The wheels of our crawler turn on sealed hubs, and each lip seal needs something better to run on than the axle itself. That is this part's job.

It slides over a 24.98 mm axle and fills an 11 mm gap between a bearing's inner ring and a fixed steel face. The axle's bolts clamp it there with up to 30 kN. The smaller of the two bearings used has an inner ring 33.6 mm across, and nothing may touch its shield outside that. The seal is made for a 35 mm shaft. Measured from the bearing, its main lip runs at about 2 mm and its dust lip at about 7 mm. Seal and sleeve are pushed together at assembly, by hand.

Wet grit gets as far as the dust lip. Eight go into each machine, 2,400 a year.

Grit under a lip cuts a groove in soft steel, so the land has to be hard. I turn the sleeve from C45, harden it to 55 HRC and plunge grind the 35 mm land. Plunge grinding leaves no spiral lead that could pump grease out.

The bore is 25.1 mm, a free slide on the axle, since the clamping holds it. The length is the 11 mm of the gap.

Each end has a lead-in 0.7 mm deep and 1.5 mm long. It opens the lip gently at assembly, and it brings the end face down to 33.6 mm, so the sleeve bears on the inner ring and clears the shield. That leaves 8 mm of land, from 1.5 to 9.5 mm, and both lips run on it. The sleeve is alike at both ends and can't be fitted wrongly. At 30 kN its end faces see about 85 MPa.

The model, in CadQuery:

```python
"""Seal sleeve, about z, with z = 0 at the middle of its length. The bearing's face is 5.5 mm from there, at either end."""

import cadquery as cq

LEAD_IN = 1
SLEEVE_D, SLEEVE_L, SLEEVE_BORE, SLEEVE_LEAD = 35, 11, 25.1, (0.7, 1.5)  # the lead-in's depth and length

bore, land, edge, end = SLEEVE_BORE / 2, SLEEVE_D / 2, LEAD_IN / 2, SLEEVE_L / 2

result = (
    cq.Workplane("XZ")
    .polyline(
        [
            (bore, end - edge),
            (bore + edge, end),
            (land - SLEEVE_LEAD[0], end),
            (land, end - SLEEVE_LEAD[1]),
            (land, -end + SLEEVE_LEAD[1]),
            (land - SLEEVE_LEAD[0], -end),
            (bore + edge, -end),
            (bore, -end + edge),
        ]
    )
    .close()
    .revolve(360, (0, 0, 0), (0, 1, 0))
)
```
